A robot's cables are made up on a connector plate that closes a box in its base. Behind the plate the bundle must be gripped, so that its twisting never reaches the connectors. Design what carries the grip.

- Datum: the lower of two M6 threaded holes in the plate's inner face. The other is 36 mm above it.
- The grip is a bought clip for a 38 mm bundle, with one M6 screw. Its seat faces up, 23 mm below the datum, and its screw is 108 mm in from the plate.
- The bundle runs square to the plate, its middle 28.5 mm to the side of the screw.
- Plate, clip and cables come out together through the box's opening, which reaches from 32 mm below the datum to 52 mm above it.
- Allow for a 200 N tug at the clip.
- Dry, closed box. 200 a year.

A vertical face to screw to and a horizontal seat 108 mm away make an L, so a strip of 6 mm S235 with one bend is enough.

The upright is 76 mm high. It ends 29 mm below the datum and 47 above, so it passes the opening with the plate. Its two 6.6 mm holes lie well clear of the bend, which has a 6 mm inside radius. The arm is 118 mm long, 10 beyond the clip's screw.

The clip's hole is tapped M6 through the full 6 mm, so no nut has to be held inside the box. The strip is 24 mm wide and weakest at the lower screw's hole. There a 200 N tug up or down gives 200 × 108 / (17.4 × 6² / 6) = 207 MPa. As the bundle lies 28.5 mm to the side, the tug also bends the upright sideways, which adds 200 × 28.5 / (6 × (24³ − 6.6³) / (6 × 24)) = 10 MPa. That makes at most 217, against a yield of 235. The strip is laser-cut and bent on the brake, and its holes are drilled in a jig.

The model, in FreeCAD:

```python
"""Harness bracket. A bent strip; x = 0 lies against the connector plate, and z = 0 is the arm's underside, 29 mm below the datum."""

import math
import FreeCAD as App
import Part
from FreeCAD import Vector

CLEARANCE = {3: 3.4, 4: 4.5, 5: 5.5, 6: 6.6, 8: 9, 10: 11, 12: 13.5, 16: 17.5}


def polar(radius, angle, centre=(0, 0)):
    return (centre[0] + radius * math.cos(math.radians(angle)), centre[1] + radius * math.sin(math.radians(angle)))


COVER_THICKNESS = 6
HANGER_WIDTH = 24
HANGER_HEIGHT = 76
HANGER_LENGTH = 118
HANGER_SCREWS = (29, 65)
HANGER_CLIP = 108

t = COVER_THICKNESS
bend = (-2 * t, 2 * t)  # centre of both bend radii


def point(x, z):
    return Vector(x, -HANGER_WIDTH / 2, z)


outer = Part.Arc(point(-2 * t, 0), point(*polar(2 * t, -45, bend)), point(0, 2 * t))
inner = Part.Arc(point(-t, 2 * t), point(*polar(t, -45, bend)), point(-2 * t, t))
outline = Part.Wire([
    Part.LineSegment(point(-HANGER_LENGTH, 0), point(-2 * t, 0)).toShape(),
    outer.toShape(),
    Part.LineSegment(point(0, 2 * t), point(0, HANGER_HEIGHT)).toShape(),
    Part.LineSegment(point(0, HANGER_HEIGHT), point(-t, HANGER_HEIGHT)).toShape(),
    Part.LineSegment(point(-t, HANGER_HEIGHT), point(-t, 2 * t)).toShape(),
    inner.toShape(),
    Part.LineSegment(point(-2 * t, t), point(-HANGER_LENGTH, t)).toShape(),
    Part.LineSegment(point(-HANGER_LENGTH, t), point(-HANGER_LENGTH, 0)).toShape(),
])
bracket = Part.Face(outline).extrude(Vector(0, HANGER_WIDTH, 0))

# M6 clearance holes for the screws, and an M6 thread right through for the clip
holes = [Part.makeCylinder(CLEARANCE[6] / 2, t + 2, Vector(-t - 1, 0, z), Vector(1, 0, 0)) for z in HANGER_SCREWS]
holes.append(Part.makeCylinder(6 / 2, t + 2, Vector(-HANGER_CLIP, 0, -1)))

result = bracket.cut(holes)
Part.show(result)
```
